On a quadcopter's folding propeller, two blades turn on pivots 25 mm either side of the rotor's axis, held between a lower hub and this upper member. Each pivot is an 8 mm steel bush, 9.9 mm high, clamped by an M5 screw from above. Round each bush an 18 mm plastic washer lies between the blade's root and this member, and a spring washer under the blade presses it up. The hub also sends up two 6 mm posts of the same height, 10 mm either side of the axis, with M3 screws through them. A blade weighs about 43 g with its centre 141 mm from the axis, and the rotor reaches 5,250 rpm; this member takes half the pull. It works outdoors, 800 a year.

At 5,250 rpm (550 rad/s) a blade pulls with 0.043 × 0.141 × 550² = 1.8 kN, so 0.9 kN falls to this piece. All four seats are at one height, which makes it a flat plate: 4 mm 6061-T6, laser-cut, drilled in a jig and anodised.

The weakest section is at the M3 holes. There the plate is 14 mm wide less a 3.4 mm hole, or 42 mm², which gives 21 MPa. That is low enough to keep the waist narrow. The ends widen to 21 mm round the pivots, to back the 18 mm blade washers all round; the bushes and the 9.5 mm M5 heads alone would need no more than the waist's 14 mm. 10 mm fillets lead the pull into the waist.

The pivot holes are 5.1 mm, close on the screws, because they hold the blades' spacing. The M3 holes are looser at 3.4 mm, so they don't fight them.

CAD program (FreeCAD, mm):

```python
"""Hub cap."""

import math

import FreeCAD as App
import Part
from FreeCAD import Vector

CLEAR = {2: 2.4, 2.5: 2.9, 3: 3.4, 4: 4.5, 5: 5.5}
HUB_PCD = 20
BLADE_PIVOT = 25
HUB_W = 21
HUB_CAP_T = 4
HUB_CAP_WAIST = 14
BUSH_BORE = 5.1
SIDES = (1, -1)
WAIST_FILLET = 10


def holes(places, d):
    return [Part.makeCylinder(d / 2, HUB_CAP_T + 2, Vector(x, y, -1)) for x, y in places]


# Fillet between the straight waist and the round end, tangent to both
hub_r = HUB_W / 2
pivot = Vector(BLADE_PIVOT, 0, 0)
centre_y = -(HUB_CAP_WAIST / 2 + WAIST_FILLET)
centre_x = BLADE_PIVOT - math.sqrt((hub_r + WAIST_FILLET) ** 2 - centre_y ** 2)
centre = Vector(centre_x, centre_y, 0)
on_waist = Vector(centre_x, -HUB_CAP_WAIST / 2, 0)
on_hub = pivot + (centre - pivot) * (hub_r / (hub_r + WAIST_FILLET))
middle = centre + ((on_waist + on_hub) * 0.5 - centre).normalize() * WAIST_FILLET


def flip(p):
    return Vector(p.x, -p.y, 0)


# Half of the outline; the other half is the same, turned about Z
half = [
    Part.LineSegment(Vector(-on_waist.x, on_waist.y, 0), on_waist).toShape(),
    Part.Arc(on_waist, middle, on_hub).toShape(),
    Part.Arc(on_hub, Vector(BLADE_PIVOT + hub_r, 0, 0), flip(on_hub)).toShape(),
    Part.Arc(flip(on_hub), flip(middle), flip(on_waist)).toShape(),
]
other_half = [e.rotated(Vector(0, 0, 0), Vector(0, 0, 1), 180) for e in half]
outline = Part.Face(Part.Wire(half + other_half))

part = outline.extrude(Vector(0, 0, HUB_CAP_T))
part = part.cut(
    holes([(s * BLADE_PIVOT, 0) for s in SIDES], BUSH_BORE)
    + holes([(s * HUB_PCD / 2, 0) for s in SIDES], CLEAR[3])
)

result = part
Part.show(result)
```
